A gas control box hangs on a cabinet's outer wall. This part holds it there and carries its rear connections. Datum: the box's lower front corner on the wall; x outward, y rearward, z up (mm).

Wall side, as y/z:
- M5 studs: 75/80, 195/80, 195/160, 195/240
- M14 gas ports: 114/192, 140/192
- 20 mm cable boss: 104/225

Box:
- Side view 250 x 300, its upper front corner cut off at 45 degrees over 125. A 1 mm band forms top, front and bottom.
- A removable cover closes the outer side at x 77.7 and is screwed to this part with M3, into two hardened stainless clinch nuts (4.2 mm holes).

Rear connections: snap-in mains inlet (cut-out 27.5 x 32, panel 1 mm thick), M14 gas inlet, M5 earth stud (hardened stainless clinch stud, 5 mm hole), and inside a 51 x 62.5 power supply on two M3 screws 39 apart.

Box and contents weigh 3 kg. 400 a year.

Wall plate and rear wall are one L-shaped piece with a single bend. With the cover off, the assembler reaches its connections from the open side, and the earth stud bonds both walls without a joint.

I use 1 mm 304, the thickness the mains inlet snaps into and enough for 3 kg on four studs. The wall plate is drawn in 1 mm all round to fit inside the band, and the rear wall is 298 mm high for the same reason. It is 76.7 mm wide, 1 mm short of the cover.

Up the rear wall come the mains inlet at z 45, gas at 110, earth at 155 and the supply at 245, so no two bodies overlap. The cover's screws are at x 72, beside them. The wall plate has 6 mm holes for the studs, 15 mm for the ports and 22 mm around the boss, so all of them pass with play. All holes are laser cut before the bend.

CAD program (build123d, mm):

```python
"""Box base."""

from build123d import *

SKIN = 1
PORT_D = 14
PORT_HOLE = 14.3
BOX_W = 80
BOX_D = 250
BOX_H = 300
SLOPE = 125
INLET_CUT = (27.5, 32)
COVER_X, COVER_SCREWS = BOX_W - SKIN - 0.3, [(72, 45), (72, 255)]
OUTLETS = [(114, 192), (140, 192)]
BOX_STUDS, BOX_LOOM = [(75, 80), (195, 80), (195, 240), (195, 160)], (104, 225)  # the last stud earths the shell
REAR_X, MAINS_Z, GAS_Z, EARTH_Z, SUPPLY_Z, SUPPLY_HOLES = 33, 45, 110, 155, 245, (-19.5, 19.5)
CUT = Mode.SUBTRACT
TO_BACK = Rot(-90, 0, 0)
TO_RIGHT = Rot(0, 90, 0)


def folded(corners, t, length, plane, radii=None):
    """A bent strip, centred on the plane. The sheet lies left of the corners; inside radii are t unless given."""
    right = [Vector(c) for c in corners]
    normals = [Vector(a.Y - b.Y, b.X - a.X).normalized() for a, b in zip(right, right[1:])]
    left = [p + (m + n) * t / (1 + m.dot(n)) for p, m, n in zip(right, normals[:1] + normals, normals + normals[-1:])]
    with BuildPart() as strip:
        with BuildSketch(plane.offset(-length / 2)) as section:
            Polygon(*right, *left[::-1], align=None)
            for k, r in enumerate(radii or [t] * (len(right) - 2), 1):
                inner, outer = (left, right) if normals[k - 1].cross(normals[k]).Z > 0 else (right, left)
                fillet(section.vertices().sort_by_distance(inner[k])[0], r)
                fillet(section.vertices().sort_by_distance(outer[k])[0], r + t)
        extrude(amount=length, dir=plane.z_dir)
    return strip.part


def holes(d, *places, depth=12):
    with Locations(*places):
        Cylinder(d / 2, depth, mode=CUT)


BOX_OUTLINE = [(BOX_D, BOX_H), (SLOPE, BOX_H), (0, BOX_H - SLOPE), (0, 0), (BOX_D, 0)]


def on_rear(z, x=REAR_X):
    return Pos(x, BOX_D - SKIN, z) * TO_BACK


def box_plate(x, inset):
    """The front part of a plate that lies inside the band."""
    with BuildPart() as plate:
        with BuildSketch(Plane.YZ.offset(x)) as outline:
            Polygon(*BOX_OUTLINE, align=None)
            offset(amount=-inset)
            fillet(outline.vertices().sort_by(Axis.X)[:3], 2)
            split(bisect_by=Plane.YZ.offset(BOX_D - 20), keep=Keep.BOTTOM)
        extrude(amount=SKIN)
    return plate.part


with BuildPart() as base:
    add(box_plate(0, SKIN))
    add(folded([(COVER_X - 2 * SKIN, BOX_D - SKIN), (0, BOX_D - SKIN), (0, BOX_D - 20)], SKIN, BOX_H - 2 * SKIN, Plane.XY.offset(BOX_H / 2)))
    for d, places in ((6, BOX_STUDS), (PORT_D + 1, OUTLETS), (22, [BOX_LOOM])):
        holes(d, *[Pos(0, y, z) * TO_RIGHT for y, z in places])
    holes(4.2, *[on_rear(z, x) for x, z in COVER_SCREWS])
    holes(3.4, *[on_rear(SUPPLY_Z + z) for z in SUPPLY_HOLES])
    holes(PORT_HOLE, on_rear(GAS_Z))
    holes(5, on_rear(EARTH_Z))
    with Locations(on_rear(MAINS_Z)):  # IEC 60320 C14
        Box(*INLET_CUT, 4 * SKIN, mode=CUT)

result = base.part
```
